Three posts carry a spring-loaded pusher in front of a gripper and let it move back 4.5 mm without jamming, even when it is touched 32 mm from the main axis. Depths are from the gripper's jaw face: each post runs in a greased 8 mm bore from 1 to 22.5 mm deep, with a floor at 23 mm, and is retained by a cover at 1 mm whose lined hole is 6 mm wide; the pusher's back rests 6 mm in front of the face and has a slot 4.9 mm wide and 0.6 mm deep, through which an M3 screw comes. A spring of 6 mm outside diameter and 34 mm free length must work between post and bore floor, coolant is present, and 1,800 posts are made a year.

A long guide prevents jamming. The bore leaves 22.5 − 1 − 4.5 = 17 mm for it, which allows friction up to about 17 / (2 × 32), or just over 0.26. The guide is 7.92 mm across, turned from 303 stainless steel.

A 5.8 mm neck passes the cover, and the shoulder behind it is the outer stop. The neck is 7.6 mm long, enough to reach the bottom of the pusher's slot.

The spring would not fit behind a solid post. A 6.3 mm bore, 15 mm deep, takes most of it and leaves a 2 mm web to push on. The spring is then 20 mm long at rest.

The M3 thread's core hole runs through into that bore, and a 1.2 mm cross hole lets trapped air out. Two flats 4.5 mm apart sit in the slot and stop the post from turning while its screw is tightened.

The part in build123d (millimetres):

```python
"""Post. z = 0 is its end in the pusher's slot, at rest 6.6 mm in front of the jaw face; z runs toward the bore's floor."""

import math
from build123d import *

LEAD_IN = 0.3  # chamfer of small edges, bores and pins
PITCH = {2: 0.4, 2.5: 0.45, 3: 0.5, 4: 0.7, 5: 0.8}  # ISO metric coarse
DRILL_POINT = 118
LID_T, LID_PROUD = 2, 1
LID_SEAT = LID_T - LID_PROUD
STAR_GAP = 6
STAR_SCREW = (3, 6)
KEY_W, KEY_H = 4.5, 0.8  # two flats on the post's end hold it while its screw is turned
KEY_SLOT = 0.6
POST_D, POST_TAP = 5.8, 6
POST_L = KEY_SLOT + STAR_GAP + LID_SEAT  # from its end to the shoulder, which the centre cover catches
GUIDE_D, GUIDE_L, GUIDE_PLAY = 8, 17, 0.08  # runs greased in the housing; pushed 32 mm from the main axis, the pusher slides up to a friction of 0.26
GUIDE_BORE, GUIDE_WEB = 6.3, 2  # the guide is hollow, and holds the spring
VENT_D, VENT_Z = 1.2, POST_L - 0.8  # lets the air out from behind the post


def polar(radius, angle):
    return radius * math.cos(math.radians(angle)), radius * math.sin(math.radians(angle))


def tan(angle):
    return math.tan(math.radians(angle))


def tap_drill(thread):
    return round(thread - PITCH[thread], 2)


def point_length(d):
    return d / 2 / tan(DRILL_POINT / 2)


def bored(*steps, mouth=0.0, point=False):
    """What a hole takes away, along +z from its mouth; steps are (diameter, depth)."""
    first = steps[0][0] / 2
    outline, top = [(0, 0), (first + mouth, 0)], mouth
    for d, depth in steps:
        outline += [(d / 2, top), (d / 2, depth)]
        top = depth
    outline.append((0, top + point * point_length(steps[-1][0])))
    section = Wire.make_polygon([(r, 0, z) for r, z in dict.fromkeys(outline)])
    return Solid.revolve(Face(section), 360, Axis.Z)


def facing_axis(radius, angle, z, across=0):
    """Mouth of a hole that points at the post's own axis, or passes it by `across`."""
    return Rot(0, 0, angle) * Pos(radius, across, z) * Rot(0, -90, 0)


def from_rear(radius, angle, z):
    """Mouth of a hole that points toward the jaw face."""
    return Pos(*polar(radius, angle), z) * Rot(180, 0, 0)


length = POST_L + GUIDE_L
with BuildPart() as post:
    Cylinder(POST_D / 2, POST_L, align=(Align.CENTER, Align.CENTER, Align.MIN))
    with Locations((0, 0, POST_L)):
        Cylinder((GUIDE_D - GUIDE_PLAY) / 2, GUIDE_L, align=(Align.CENTER, Align.CENTER, Align.MIN))
    rims = post.edges().filter_by(GeomType.CIRCLE).sort_by(Axis.Z)
    chamfer([rims[0], rims[-1]], LEAD_IN)
    # The thread's core hole runs on into the spring's bore, and the vent opens into it
    add(bored((STAR_SCREW[0], POST_TAP), (tap_drill(STAR_SCREW[0]), length), mouth=LEAD_IN / 2), mode=Mode.SUBTRACT)
    with Locations(from_rear(0, 0, length)):
        add(bored((GUIDE_BORE, GUIDE_L - GUIDE_WEB), mouth=LEAD_IN / 2), mode=Mode.SUBTRACT)
    with Locations(facing_axis(POST_D, 90, VENT_Z)):
        add(bored((VENT_D, POST_D)), mode=Mode.SUBTRACT)
    with PolarLocations(KEY_W / 2, 2, 90):
        Box(POST_D, POST_D, KEY_H, align=(Align.MIN, Align.CENTER, Align.MIN), mode=Mode.SUBTRACT)

result = post.part
```
